A pinion's slotted socket, 19 outside and 14 inside, has to be squeezed on to a keyed 14 mm shaft so that the joint has no play; the key carries the 6.4 N m. The part that does this turns with the shaft at 600 rpm in a chamber 42 across, which reaches 6.2 below and 5.8 above its mid-plane. A hex key reaches it through an 8 mm hole square to the axis, 13 to one side of it and 0.7 below the mid-plane. The socket's slots are 5 wide and opposite each other, with a 2.3 mm hole a quarter turn from them at mid-plane, for keeping the part in place while it is slack. The maker builds 400 a year.

The key carries the torque, so one screw is enough, and this is a ring with a single slit. I turn and part it from 42CrMo4 bar, 35 across, 10 wide and 19 in the bore, then cut slit, holes and screw seat in one set-up on the mill. The steel is tough enough to flex at each tightening, and nickel keeps it from rusting in an open chamber.

The slit is 1.5 wide and stands over one of the socket's slots, so ring and socket close together. An M4 screw crosses it 13 off the axis, in line with the key hole. Its head sits in a pocket open to the outside, 6.5 from the centre line, which keeps the turning head within the chamber.

A 2 mm hole a quarter turn away takes a spring pin that enters the socket's hole. A slack collar can then neither drop nor turn away from the slot.

The model, in CadQuery:

```python
"""Pinion collar."""

import cadquery as cq

EDGE = 0.3
CLEAR = {3: 3.4, 4: 4.5, 5: 5.5}  # ISO 273 medium
COUNTERBORE = {3: 6, 4: 7.5, 5: 9}
CLAMP_PIN = (2, 10)
COLLAR_SCREW_X = 13
COLLAR_D = 35
COLLAR_W = 10
COLLAR_SLIT = 1.5
COLLAR_SEAT = 6.5
SOCKET_D = 19


def head_seat(d, screw_x, y):
    """The seat of a clamp screw's head, open to the outside of a collar of diameter d."""
    return (
        cq.Workplane("XZ", origin=(0, y, 0))
        .center(-d / 2, 0)
        .slot2D(d - 2 * screw_x + COUNTERBORE[4], COUNTERBORE[4])
        .extrude(d)
    )


collar = (
    cq.Workplane("XY")
    .circle(COLLAR_D / 2)
    .circle(SOCKET_D / 2)
    .extrude(COLLAR_W / 2, both=True)
    .faces("|Z")
    .edges()
    .chamfer(EDGE)
)
collar = collar.cut(cq.Workplane("XY").center(-COLLAR_D / 2, 0).box(COLLAR_D, COLLAR_SLIT, COLLAR_W))

screw_plane = cq.Workplane("XZ", origin=(-COLLAR_SCREW_X, -COLLAR_D / 2, 0))
collar = collar.copyWorkplane(screw_plane).hole(4)
collar = collar.copyWorkplane(screw_plane).hole(CLEAR[4], COLLAR_D / 2)
collar = collar.cut(head_seat(COLLAR_D, COLLAR_SCREW_X, -COLLAR_SEAT))

pin_plane = cq.Workplane("XZ", origin=(0, -COLLAR_D / 2, 0))
collar = collar.copyWorkplane(pin_plane).hole(CLAMP_PIN[0], COLLAR_D / 2)

result = collar
```
